In the slipping brake of a robot joint, a disc is squeezed between two friction linings. Each lining needs a backing that turns with the motor shaft.

- Shaft: 25 mm, with two flats 23 mm apart. One backing rests on the step where the flats begin; the other is pushed along them by a spring.
- Lining: a ring 25.5 mm inside, 35 mm outside and 0.5 mm thick, glued to one face.
- The spring presses with up to 155 N on a 35 mm circle. Friction is 0.4, so each backing passes 0.94 N m to the shaft.
- It runs dry, in a closed housing.
- Two per brake and three brakes per arm make 6,000 a year.

The backing has to turn with the shaft yet slide along it, so its bore copies the shaft's two flats: 25.3 mm round, 23.3 mm across the flats. That leaves 0.3 mm of play, and it slides on without force.

The torque goes in at opposite corners of the flats, about 9 mm apart once the play is taken up: 0.94 N m / 9 mm = 104 N at each, on a narrow edge. Soft sheet would be dented there, so I use hard 301 stainless spring strip, 0.8 mm thick.

The outside is 35.6 mm, so the whole lining is backed and the spring's rim has a seat. The part is flat, and a laser cuts it in one pass.

The part in CadQuery (millimetres):

```python
"""Arm slip washer."""

import cadquery as cq

STAR_PLAY = 0.3
SLIP_WASHER_T = 0.8

# what sits on the rotor shaft of the large and medium joints
shaft_r = 12.5
flats = 23
disc_od = 35

bore = (
    cq.Workplane("XY")
    .circle(shaft_r + STAR_PLAY / 2)
    .extrude(SLIP_WASHER_T)
    .intersect(cq.Workplane("XY").rect(flats + STAR_PLAY, 3 * shaft_r).extrude(SLIP_WASHER_T))
)

washer = cq.Workplane("XY").circle(disc_od / 2 + 0.3).extrude(SLIP_WASHER_T).cut(bore)

result = washer
```
